Carry the drive electronics upright on the back of a robot's column, and tie a ring plate to that column. Ten a year.

Datum: the ring's top, the middle of the column's rear face.
- The column's face is two upright posts, 20 wide, at ±55, with open space between and beside them. A slot in each takes M4 nuts at any height.
- The ring has M4 threads at ±74, 17 mm out from the face. It passes on 20 N across the face.
- To be carried: a circuit board of 160 x 90, six holes on a 148 x 48 grid; two motor drivers of 75 x 59, holes 67 x 51; a converter of 64 x 34, holes 56 apart. Together they weigh under 0.5 kg, and each must come off from the front.
- Two cable looms come through from the column at ±22, 24 up, in grommets for 20 mm holes.
- A round cover of 147 mm inside radius surrounds all this; the column's face is 65 from its axis. The next plate is 328 up.

The electronics want a flat plate and the ring wants a foot, so one bend makes the part. I cut it from 2 mm aluminium 5052-H32 and fold the foot outward at the bottom. It needs no coating inside the torso.

The width is 170 mm: the board plus 5 mm a side. Stacked upward, the board, the two drivers abreast and the converter fit in 265 mm. The foot's outer corners lie 125 mm from the column's axis, inside the cover's 147.

Sixteen 4.2 mm holes take pressed-in M3 nuts and standoffs, so every unit unscrews from the front. Four M4 screws, at 22 and 252 mm, hold the plate to the slots. The ring's 20 N act 22 mm below the lower pair; with about 122 mm of width left there between the holes, the bending stress is some 5 MPa.

The part in CadQuery (millimetres):

```python
"""Rear tray: x runs across, y up from the ring's top, z out from the column's face."""

import cadquery as cq

SHEET_T = 2
CLEAR = {2: 2.4, 3: 3.4, 4: 4.5, 5: 5.5, 8: 8.4}
CLINCH = {3: 4.2, 4: 5.4, 5: 6.4}  # holes for self-clinching nuts
GROMMET_HOLE = 20
POST = 55
RISER_Y = 22
DRIVER = ((75, 59, 17), (67, 51), {"supply": (-18, 23), "loop": (18, 23), "motor 1": (-20, -23), "signal": (0, -23), "motor 2": (20, -23)})
CONVERTER = ((64, 34, 18), (56, 0), {"supply": (17, 0), "servos": (-17, 0)})
BOARD_HOLES = [(x, y) for x in (-74, 0, 74) for y in (-24, 24)]
BOARD_AT, CONVERTER_AT, DRIVERS_AT = (0, 92), (0, 233), [(-42, 178), (42, 178)]
TRAY_HALF = 85
TRAY_H = 265
TRAY_FOOT = 22
TRAY_SCREWS = [(u, v) for u in (-POST, POST) for v in (22, 252)]
TRAY_GROMMETS = [(-RISER_Y, 24), (RISER_Y, 24)]
TRAY_FOOT_SCREWS = [(-74, 17), (74, 17)]


def module_screws(module, at):
    along, over = module[1]
    holes = sorted({(x * along / 2, y * over / 2) for x in (-1, 1) for y in (-1, 1)})
    return [(at[0] + x, at[1] + y) for x, y in holes]


REAR_MODULE_SCREWS = module_screws(DRIVER, DRIVERS_AT[0]) + module_screws(DRIVER, DRIVERS_AT[1]) + module_screws(CONVERTER, CONVERTER_AT)
BOARD_SCREWS = [(BOARD_AT[0] + x, BOARD_AT[1] + y) for x, y in BOARD_HOLES]

clinched = REAR_MODULE_SCREWS + BOARD_SCREWS
bend = 2 * SHEET_T  # outer radius
foot_top = bend + TRAY_FOOT

# The web, the bend and the foot, drawn from the side
plate = (
    cq.Workplane("YZ", origin=(-TRAY_HALF, 0, 0))
    .moveTo(0, foot_top)
    .lineTo(0, bend)
    .tangentArcPoint((bend, 0), relative=False)
    .lineTo(TRAY_H, 0)
    .lineTo(TRAY_H, SHEET_T)
    .lineTo(bend, SHEET_T)
    .tangentArcPoint((SHEET_T, bend), relative=False)
    .lineTo(SHEET_T, foot_top)
    .close()
    .extrude(2 * TRAY_HALF)
    .edges("|Z and >Y")
    .fillet(6)
)

# Holes in the web
plate = (
    plate.copyWorkplane(cq.Workplane("XY"))
    .pushPoints(TRAY_SCREWS)
    .circle(CLEAR[4] / 2)
    .cutThruAll()
    .copyWorkplane(cq.Workplane("XY"))
    .pushPoints(TRAY_GROMMETS)
    .circle(GROMMET_HOLE / 2)
    .cutThruAll()
    .copyWorkplane(cq.Workplane("XY"))
    .pushPoints(clinched)
    .circle(CLINCH[3] / 2)
    .cutThruAll()
)

# Holes in the foot
plate = (
    plate.copyWorkplane(cq.Workplane("XZ"))
    .pushPoints(TRAY_FOOT_SCREWS)
    .circle(CLEAR[4] / 2)
    .cutThruAll()
)

result = plate
```
